By pulling or pushing this rod the driver of a farm cart changes gear at rest. Measured from the gear case's joint, it slides in 10 mm bores from -36 to -4 and from 36.5 to 69 mm, and sticks out beyond 69 mm to carry an M8 ball knob. It moves 12 mm outward from low to high. In low, a 6 mm thick fork with a 10 mm bore sits on it from 17.5 to 23.5 mm. A 6.5 mm ball at -16 mm presses on it from the side with 44 to 62 N, and must drive it fully into either gear, with no resting place between. Oil is inside, rain and mud outside; 600 a year.

The rod is oiled at one end and rained on at the other, and a ball runs on it. Stainless 420 resists rust and can be hardened. Every feature is round, so it is turned complete from bar and needs no angular setting.

For the ball there are two 25° ramps that meet in an edge and fall away on both sides. On a flat crest only 0.8 mm wide the rod could balance out of both gears, where the motor and its brake no longer hold the wheels, and the brief allows no such place. Without that flat the ball sits 0.4 × tan 25° = 0.2 mm deeper, so the floors beside the ramps are 4.75 mm across; on floors of 5.15 mm it would land and stop pushing. The gearbox's designer is asked to have the ball's spring screwed in 0.2 mm further, to keep the 44 N. Friction can still hold the ball on the edge, so the driver must feel it snap over. No ramp cures that, since a ball's endwise push fades to nothing at the edge, and so far the brief's need stays unmet. Whether the driver's feel will do, or the cart needs a switch that warns of a rod left between the gears, is for the lead engineer to choose. At either end of the travel the ball still rests on a ramp, so its 44 N keeps pushing endwise with 44 × tan 25° = 21 N.

The fork's seat is 10.03 mm, a light press, with a clip groove on each side. The sliding parts are 9.95 mm. An O-ring groove at 45 to 47 mm stays inside the outer bore over the whole 12 mm. The rod is 134 mm long and ends in the M8 thread.

The part in FreeCAD (millimetres):

```python
"""Shift rail."""

import math
import FreeCAD as App
import Part
from FreeCAD import Vector


LOW_Z = (1, 13)
DETENT_Z = -16
SHIFT = 12
DOG_W = 12
DOG_Z = LOW_Z[1] + 1.5
FORK_T, RAIL_D, RAIL_FOOT, RAIL_NECK, RAIL_END = 6, 10, -36, 84, 98
FORK_SEAT = RAIL_D + 0.03
FORK_Z = DOG_Z + (DOG_W - FORK_T) / 2
CLIP = (8, 16, 1)  # DIN 6799: groove, outside, thickness


def grooves(r, root, spans):
    return [p for a, b in spans for p in ((r, a), (root, a), (root, b), (r, b))]


RAIL_R = RAIL_D / 2 - 0.025
RAMP, NOTCH_DEPTH, NOTCH_END = math.radians(25), 2.6, 7.8  # the ramps meet in an edge, left sharp; the floor ends so far from it
NOTCH = [(RAIL_R, 0), (RAIL_R - NOTCH_DEPTH, NOTCH_DEPTH / math.tan(RAMP)), (RAIL_R - NOTCH_DEPTH, NOTCH_END), (RAIL_R, NOTCH_END + NOTCH_DEPTH)]
RAIL_RING_Z, KNOB_THREAD = 56, 8
SHIFT_RAIL = [
    (0, RAIL_FOOT), (RAIL_R - 0.8, RAIL_FOOT), (RAIL_R, RAIL_FOOT + 0.8),
    *[(r, DETENT_Z - SHIFT / 2 - z) for r, z in NOTCH[::-1]],
    *[(r, DETENT_Z - SHIFT / 2 + z) for r, z in NOTCH[1:]],
    (RAIL_R, FORK_Z - CLIP[2] - 0.05), (CLIP[0] / 2, FORK_Z - CLIP[2] - 0.05), (CLIP[0] / 2, FORK_Z),
    (FORK_SEAT / 2, FORK_Z), (FORK_SEAT / 2, FORK_Z + FORK_T),
    (CLIP[0] / 2, FORK_Z + FORK_T), (CLIP[0] / 2, FORK_Z + FORK_T + CLIP[2] + 0.05), (RAIL_R, FORK_Z + FORK_T + CLIP[2] + 0.05),
    *grooves(RAIL_R, 3.75, [(RAIL_RING_Z - 11, RAIL_RING_Z - 9)]),
    (RAIL_R, RAIL_NECK - 0.4), (RAIL_R - 0.4, RAIL_NECK),
    (3.1, RAIL_NECK), (3.1, RAIL_NECK + 2.5), (KNOB_THREAD / 2, RAIL_NECK + 2.5),
    (KNOB_THREAD / 2, RAIL_END - 1), (KNOB_THREAD / 2 - 1, RAIL_END), (0, RAIL_END),
]


def section(points):
    """A half section (radius, height) to revolve about z."""
    return Part.Face(Part.makePolygon([Vector(r, 0, z) for r, z in points + points[:1]]))


rail = section(SHIFT_RAIL).revolve(Vector(0, 0, 0), Vector(0, 0, 1), 360)

result = rail
Part.show(result)
```
